If a crane's carriage overruns at the top, a rubber buffer on each mast must stop it, and this lug holds the buffer. Measure from the mast's face and the centre of its guide rail, which is 50 mm wide and stands out 50 mm. The buffer hangs below the lug, 90 mm out and 62 mm to one side; it is 75 mm across, with an M12 stud 37 mm long. The carriage strikes it 111 mm out. With the hoist at its peak and the forks empty, each lug is pushed up with 12.7 kN. We need 240 a year.

The lug is a stub cantilever squeezed in beside the guide rail. At the mast the push makes 12.7 x 111 = 1.41 kN m.

I make it from 25 mm S355 plate, 56 mm wide. Its root has 56 x 25² / 6 = 5,830 mm³, which gives 242 MPa. S235 would yield there; S355 yields at 345 in this thickness, and has 30% in hand. This load comes only after the limit switches have failed.

The inner edge lies 34 mm from the guide's centre, so it clears the guide by 9 mm and leaves room for the weld. The plate runs 35 mm past the buffer's axis, nearly to the rubber's rim.

It is cut by laser and tapped M12 right through. The stud gets 25 mm of thread, about twice its diameter, and needs no nut.

CAD program (FreeCAD, mm):

```python
"""Stop lug.

The origin lies on the buffer's axis, on the lug's underside, with z up. The mast's face is at y = -90, the guide rail's centre at x = -62.
"""

import FreeCAD as App
import Part
from FreeCAD import Vector

PAD = (75, 50, 12, 37)
MAST_FACE = 975
STOP_LUG_Y = 885
STOP_LUG_W = 56
STOP_LUG_T = 25

out = MAST_FACE - STOP_LUG_Y

lug = Part.makeBox(STOP_LUG_W, out + 35, STOP_LUG_T, Vector(-STOP_LUG_W / 2, -out, 0))
hole = Part.makeCylinder(PAD[2] / 2, STOP_LUG_T + 2, Vector(0, 0, -1))

result = lug.cut(hole)
Part.show(result)
```
